Friction alone keeps this toy from sliding down a painted wall: suction presses each of its two tyres on with 0.85 N, and each must pull 0.55 N upward. The tyre sits on a plastic rim 15.4 mm in diameter and 3.6 mm wide, which has a ridge round its middle, 1 mm wide at its foot and 0.4 mm high. It should run at 18 mm outside diameter, in a floor opening 4.8 mm wide, and take 50 N from a child's hand. It is used indoors on paint, glass and hard floors, and must leave no marks. 400,000 a year.

Pulling 0.55 N with 0.85 N of pressure takes a friction of at least 0.65 on paint. Soft silicone should reach about 0.76, which is to be tested, and it leaves no black marks.

The tyre is pressed from a charge in a mould parted at its middle plane, then stripped off the ring that forms its groove. Its bore is 15 mm, so it goes on with a stretch of 2.7 % and grips the rim without glue. The groove takes the rim's ridge and keeps the tyre in place when the toy turns on the spot.

The tyre is 1.5 mm thick and as wide as the rim, which leaves 0.6 mm to each side of the opening. Its edges are rounded by 0.5 mm.

The model, in FreeCAD:

```python
"""Tyre."""

import FreeCAD as App
import Part
from FreeCAD import Vector

WHEEL_R, TYRE_T, TYRE_W = 9, 1.5, 3.6
RIDGE_W, RIDGE_H = 1, 0.4  # keeps the tyre on the rim


def tyre_ridge(r):
    """The section of the ridge round a rim of that radius, and of its groove in the tyre."""
    return [(r + up, TYRE_W / 2 + way * RIDGE_W / 2) for up, way in ((0, -1), (RIDGE_H, -0.7), (RIDGE_H, 0.7), (0, 1))]


inner = WHEEL_R - TYRE_T
tyre = Part.makeCylinder(WHEEL_R, TYRE_W)
tyre = tyre.makeFillet(0.5, [e for e in tyre.Edges if isinstance(e.Curve, Part.Circle)])

section = [(0, 0), (inner, 0), *tyre_ridge(inner), (inner, TYRE_W), (0, TYRE_W), (0, 0)]
profile = Part.Face(Part.makePolygon([Vector(x, 0, z) for x, z in section]))
tyre = tyre.cut(profile.revolve(Vector(0, 0, 0), Vector(0, 0, 1), 360))

result = tyre
Part.show(result)
```
